Two small sensor heads look at each other through a vibrating feed track, and each needs a holder on the table below, 20 a year; one shape should serve both sides. The beam crosses the track 175.6 mm above the table, and each head has an M6 x 1 thread 10 mm long with a lock nut. The track's flanks are 15 mm from its centreline and move 0.3 mm lengthwise at about 100 Hz; straight below the beam the table has two M5 threads, one 40 mm out from the centreline on one side, the other 1 mm from the centreline on that same side, for the holder across the track. Along the track, a vibrator's base begins 12 mm from the beam.

The holder is a tall angle: a leg for the sensor and a foot for one screw. Laser cutting and one bend make it from a strip of S235, which is then zinc plated.

The strip is 5 mm thick, so the M6 thread cut straight into the leg has five turns and needs no welded nut. It is 22 mm wide, which leaves 1 mm to the vibrator's base.

The foot's hole lies 23 mm from the leg's outer face. With the foot pointing the same way on both sides, one foot lies outside the track and the other beneath it. Both legs then stand 2 mm off the track's flanks. The sensor can be screwed in from either face, so one shape serves both.

A bare leg of this height rings at about 0.16 x 0.005 / 0.186² x 5,100 = 118 Hz. That isn't far above the track's 100 Hz, so it has to be tried.

The part in build123d (millimetres):

```python
"""Beam sensor bracket."""

from collections import namedtuple
from functools import cache
from build123d import *

UP = (0, 0, 1)
RIGHT = (1, 0, 0)
BACK = (0, 1, 0)
CUT = Mode.SUBTRACT
CLEAR = {3: 3.4, 4: 4.5, 5: 5.5, 6: 6.6, 8: 9, 10: 11}
Bracket = namedtuple("Bracket", "t width foot screw")
BEAM_BRACKET = Bracket(5, 22, 32, 23)
HEAD_H = 10
LEDGE = 170  # heights are above the table
STEP_DOWN = 0.3
TIE_TRACK_LEDGE = LEDGE + 2 * STEP_DOWN
BEAM_HEIGHT = TIE_TRACK_LEDGE + HEAD_H / 2


def at(point, way=UP):
    """A place whose z points the given way."""
    return Plane(origin=point, z_dir=way).location


def both(size):
    return (-size / 2, size / 2)


def boss(spots, way, d, length, mode=Mode.ADD):
    with Locations(*[at(p, way) for p in spots]):
        Cylinder(d / 2, length, align=(Align.CENTER, Align.CENTER, Align.MIN), mode=mode)


def drilled(spots, way, d, depth):
    boss(spots, way, d, depth, CUT)


def outline(corners, plane=Plane.XY):
    """A sketch through corners (u, v) or (u, v, radius)."""
    with BuildSketch(plane) as s:
        Polygon(*[c[:2] for c in corners], align=None)
        for u, v, r in (c for c in corners if len(c) == 3):
            fillet(s.vertices().sort_by_distance((u, v, 0))[0], r)
    return s.sketch


def prism(axis, corners, span, mode=Mode.ADD):
    """An outline drawn along "x" (corners are y, z), "y" (x, z) or "z" (x, y)."""
    low, high = sorted(span)
    plane, way = {"x": (Plane.YZ.offset(low), RIGHT), "y": (Plane.XZ.offset(-low), BACK), "z": (Plane.XY.offset(low), UP)}[axis]
    extrude(outline(corners, plane), high - low, dir=way, mode=mode)


def folded(axis, path, t, span, r=None):
    """Sheet that lies to the left of the path, bent at each corner with inside radius r."""
    r, points = r or t, [Vector(*p) for p in path]
    ways = [(b - a).normalized() for a, b in zip(points, points[1:])]
    near, far = [], []
    for p, before, after in zip(points, ways[:1] + ways, ways + ways[-1:]):
        across = Vector(-before.Y - after.Y, before.X + after.X)
        q, turn = p + across * (t / (1 + before.dot(after))), before.cross(after).Z
        radii = ((), ()) if abs(turn) < 1e-6 else ((r + t,), (r,)) if turn > 0 else ((r,), (r + t,))
        near.append((p.X, p.Y, *radii[0]))
        far.append((q.X, q.Y, *radii[1]))
    prism(axis, near + far[::-1], span)


def angle_bracket(bracket, height, hole):
    """The leg's outer face is x = 0; it has a hole at that height."""
    with BuildPart() as p:
        folded("y", [(0, height + 10), (0, 0), (bracket.foot, 0)], bracket.t, both(bracket.width))
        drilled([(bracket.screw, 0, 0)], UP, CLEAR[5], bracket.t)
        drilled([(0, 0, height)], RIGHT, hole, bracket.t)
    return p.part


@cache
def make_beam_sensor_bracket():
    return angle_bracket(BEAM_BRACKET, BEAM_HEIGHT, 6)


result = make_beam_sensor_bracket()
```
